Under each of a drone's three load releases hangs a link, and a lifting line is spliced to its lower end. When the release opens, link and line fall away together.

Datum: the release's pin, an M8 screw. It sits in a slot 8.4 mm wide, with 16 mm of free depth above the pin's centre. The line's eye is 190 mm below. There the 5 mm fibre line runs through a ceramic eyelet whose body is 12 mm across. The link must swing freely on the pin and must not cut the line where the splice lies against it.

The winch can pull 5.7 kN for a moment, and the release is rated for 10 kN, which the link should outlast. It hangs in rain and frost. We build 36 a year.

A rope looped directly over the release's pin would chafe in the slot, so the link is a rigid flat bar: 7075 plate, laser cut, rounded at its rims and anodised.

The slot allows 8 mm of thickness with 0.2 mm free on each side. Both ends are round with a 13 mm radius, which turns inside the 16 mm depth above the pin. The bar is therefore 26 mm wide and 216 mm long overall.

The upper hole is 8.4 mm, loose on the pin. The lower one is 12.2 mm, so that the eyelet can be glued in.

The weakest section is beside the eyelet: (26 − 12.2) × 8 = 110 mm², less 3 mm² for the rounded rims, which leaves 107 mm². At 5.7 kN it sees 53 MPa, and at 10 kN 93 MPa. The pin then bears on the hole with 156 MPa. 7075 yields near 500 MPa.

Tumbling takes off the burrs, but by itself leaves the edges only a few tenths of a millimetre round, which can still cut a loaded line. So a rounding cutter first gives both rims of the outline a radius of 2 mm. Only the lower end needs it, but a pass all round is simpler than one that stops beside the eyelet.

The part in FreeCAD (millimetres):

```python
"""Line link. The origin is midway between the holes, on one face; +x points down, and the release's pin is at x = -95."""

import FreeCAD as App
import Part
from FreeCAD import Vector

PIN = 8
LINK_LENGTH = 190
LINK_W = 26
RIG_T = 8
EYELET_D = 12
RIM_R = 2  # the line lies over the rims of the lower end

x = LINK_LENGTH / 2
r = LINK_W / 2
outline = Part.Wire([
    Part.LineSegment(Vector(-x, -r, 0), Vector(x, -r, 0)).toShape(),
    Part.Arc(Vector(x, -r, 0), Vector(x + r, 0, 0), Vector(x, r, 0)).toShape(),
    Part.LineSegment(Vector(x, r, 0), Vector(-x, r, 0)).toShape(),
    Part.Arc(Vector(-x, r, 0), Vector(-x - r, 0, 0), Vector(-x, -r, 0)).toShape(),
])
link = Part.Face(outline).extrude(Vector(0, 0, RIG_T))

# outer rims of both faces
rims = [e for e in link.Edges if abs(e.CenterOfMass.z - RIG_T / 2) > RIG_T / 4]
link = link.makeFillet(RIM_R, rims)

pin_hole = Part.makeCylinder((PIN + 0.4) / 2, RIG_T + 2, Vector(-x, 0, -1))
eyelet_hole = Part.makeCylinder((EYELET_D + 0.2) / 2, RIG_T + 2, Vector(x, 0, -1))

result = link.cut(pin_hole).cut(eyelet_hole)
Part.show(result)
```
